The front wheel of a rubber track runs in a fork that slides to tension the track. This part is the fork's crosspiece: it joins two legs to the slide.

Distances are rearward from the wheel's axle; everything is centred on the axle's height.

- Legs: steel plates with inner faces 62.5 apart, 26 to 28 high where they pass this part, ending at 90.8.
- Slide: a 31.75 square steel bar on the fork's centreline, whose front end lies at 95.8.
- Wheel: radius 58, turning between the legs.
- Load: up to 3.6 kN of track pull, forward, from the slide to both legs.
- The finished fork is welded and hot-dip galvanised as one piece, and lives in salt water and sand.
- 80 a year.

The crosspiece works as a short beam between the legs. It is a 62.5 length of square steel tube, 31.75 × 3, in S235 that welds and galvanises well.

The tube is as wide as the slide bar, so the bar's upper and lower edges push on the tube's top and bottom walls and not only on a thin face. It fills 64 to 95.8 behind the axle and clears the wheel by 6. It stands about 2 to 3 above and below the legs, which leaves a ledge for the weld.

Each leg takes 1.8 kN. The moment at the middle is about 47 N·m, or 16 MPa.

The legs and their welds close both ends, and a closed tube must not go into molten zinc. Two 12 mm holes in the underside let air out and zinc in and out, and later drain water. They lie on the neutral line for the forward pull, so they cost little strength.

CAD program (FreeCAD, mm):

```python
"""Fork bridge, drawn about its own middle, which lies 79.9 behind the wheel's axle: x runs from leg to leg, y rearward, z up.
The drains in its underside also let the zinc through."""

import FreeCAD as App
import Part
from FreeCAD import Vector

PLATE = 4.76
TUBE_R = 4
DRAIN = 12
DRAIN_IN = 14
SMALL_TUBE, SMALL_WALL = 31.75, 3
BEAM_HALF = 55
ROLLER_HALF = 48
IDLER_HALF = 29
BEAM_IN = BEAM_HALF - PLATE
FORK_IN = IDLER_HALF + BEAM_IN - ROLLER_HALF


def square_bar(long, size, r):
    """A square bar along x with rounded long edges."""
    bar = Part.makeBox(long, size, size, Vector(-long / 2, -size / 2, -size / 2))
    return bar.makeFillet(r, [e for e in bar.Edges if e.BoundBox.XLength > long / 2])


def square_tube(long, wall, size):
    """A length of square tube along x."""
    return square_bar(long, size, TUBE_R).cut(square_bar(long, size - 2 * wall, TUBE_R - wall))


part = square_tube(2 * FORK_IN, SMALL_WALL, SMALL_TUBE)
for s in (-1, 1):
    # up through the lower wall, ending in the hollow
    part = part.cut(Part.makeCylinder(DRAIN / 2, SMALL_TUBE, Vector(s * (FORK_IN - DRAIN_IN), 0, -SMALL_TUBE)))

result = part
Part.show(result)
```
